A petrol saw stands on a wheeled cart on three rubber mounts. This part carries the single rear mount beside the cart's spine.

- Spine: 30 mm square steel tube, its corners rounded to 4 mm. Its side face is 16 mm from the mount's axis, and the part may be fixed to its top face.
- Mount: 30 mm rubber body that sits 6 mm above the spine's top face. Below the body is a neck, 17.8 mm in diameter and 6 mm long, which must be held sideways.
- Under the neck a rubber rebound ring, 24 mm across, bears upward on the part. An M8 bolt runs through the middle.
- Load: 400 N up or down on the mount's axis, when the cart is lifted by the saw.
- Rain, slurry and engine vibration.
- 2,000 a year.

The mount hangs beside the spine, so the part is a short cantilever. A flat plate does it: S235, laser cut, welded on top of the spine and powder coated with the frame. There is no fold and no tooling.

The neck is 6 mm long, so the plate is 6 mm thick and the rebound ring bears directly on its underside. The hole is 18 mm, which leaves the neck 0.2 mm.

The plate is 48 mm wide along the spine. The tube carries it only from where the rounded corner ends, 4 mm inside the spine's side face. There, 400 N x 20 mm is 8 Nm on a section of 288 mm³, or 28 MPa. The hole's edge stays 11 mm outside that line, so the most loaded section is whole.

The plate laps 24 mm on to the tube, 20 mm of it on the flat, and stops 6 mm short of its other edge, which leaves a ledge for the weld. Only 2 mm of that ledge is flat, so the weld runs out on to the rounded corner. The two free corners are rounded to 16 mm, roughly following the mount.

CAD program (FreeCAD, mm):

```python
"""Rear bracket."""

import FreeCAD as App
import Part
from FreeCAD import Vector

MID_Y = 60  # centre plane of spine, engine and rear grip
BRACKET_T = 6
BUFFER_NECK = 18
REAR_BUFFER_S = 180
REAR_BUFFER_Y = 29


def upright_edges(shape, y):
    return [
        e for e in shape.Edges
        if abs(e.CenterOfMass.z - BRACKET_T / 2) < 1e-4 and abs(e.CenterOfMass.y - y) < 1e-4
    ]


y_min = REAR_BUFFER_Y - 17
y_max = MID_Y + 9

plate = Part.makeBox(48, y_max - y_min, BRACKET_T, Vector(REAR_BUFFER_S - 24, y_min, 0))
plate = plate.makeFillet(16, upright_edges(plate, y_min))
plate = plate.makeFillet(2, upright_edges(plate, y_max))

neck = Part.makeCylinder(BUFFER_NECK / 2, BRACKET_T, Vector(REAR_BUFFER_S, REAR_BUFFER_Y, 0))

result = plate.cut(neck)
Part.show(result)
```
